A miniature brushless motor needs 72,000 of these iron sheets a year, six to a stack about 2 mm high. The stack is bonded on a 4.76 mm tube and faces twelve magnets whose inner faces run at 5.2 mm radius, at up to 50,000 rpm. Each of nine teeth gets a 0.1 mm epoxy coat and 11 turns of 0.22 mm wire, laid in through the slot's mouth, and the teeth of all six sheets must line up while the stack is bonded.

Twelve magnets at 50,000 rpm make the field alternate at 5 kHz, so the iron must be thin and insulated sheet. I take 0.35 mm M270-35A; six make 2.1 mm. Thinner strip would run cooler, as eddy loss goes with the square of thickness, so heating has to be tested. At 72,000 a year a progressive die is the natural process, with tumbling to take off burrs that would cut the epoxy.

The outside is 10 mm, which leaves a 0.2 mm air gap. The bore is 4.8 mm, with 0.02 mm a side for adhesive. Teeth are 0.9 mm wide and end in shoes that keep the coils in. The 0.9 mm slot mouths pass the wire after coating.

A notch 0.6 mm wide and 0.25 mm deep in the bore takes a key on the stacking mandrel. It sits behind a tooth, where the iron is deepest.

The model, in CadQuery:

```python
"""Lamination."""

import math
import cadquery as cq

STATOR_D = 10
STATOR_BORE = 4.8
TEETH = 9
LAMINATION_T = 0.35
TOOTH_W, YOKE_R, SHOE_R, SLOT_MOUTH = 0.9, 3.0, 4.5, 0.9
NOTCH_W, NOTCH_DEPTH = 0.6, 0.25  # takes the key of the stacking mandrel, which lines up the teeth


def polar(r, angle):
    return r * math.cos(math.radians(angle)), r * math.sin(math.radians(angle))


def turned(corners, angle):
    c, s = polar(1, angle)
    return [(x * c - y * s, x * s + y * c) for x, y in corners]


def stator_slot():
    """The slot between two teeth that lie to either side of +X, out through the rim."""
    half = 180 / TEETH
    root, shoe = turned([(YOKE_R, -TOOTH_W / 2), (SHOE_R, -TOOTH_W / 2)], half)
    side = [root, shoe, (SHOE_R + 0.05, SLOT_MOUTH / 2), (STATOR_D / 2 + 0.4, SLOT_MOUTH / 2)]
    return (
        cq.Workplane("XY")
        .polyline([(x, -y) for x, y in side] + side[::-1])
        .close()
        .extrude(LAMINATION_T)
        .edges("|Z")
        .filter(lambda e: e.Center().x < SHOE_R)
        .fillet(0.2)
        .edges("|Z")
        .filter(lambda e: SHOE_R < e.Center().x < STATOR_D / 2)
        .fillet(0.15)
    )


SLOT_ANGLES = [(k + 0.5) * 360 / TEETH for k in range(TEETH)]


def stator_notch():
    floor = STATOR_BORE / 2 + NOTCH_DEPTH
    return (
        cq.Workplane("XY")
        .box(2 * NOTCH_W, NOTCH_W, LAMINATION_T, centered=(False, True, False))
        .translate((floor - 2 * NOTCH_W, 0, 0))
        .edges("|Z and >X")
        .fillet(0.2)
    )


result = cq.Workplane("XY").circle(STATOR_D / 2).circle(STATOR_BORE / 2).extrude(LAMINATION_T)

slot = stator_slot()
for angle in SLOT_ANGLES:
    result = result.cut(slot.rotate((0, 0, 0), (0, 0, 1), angle))

result = result.cut(stator_notch())
```
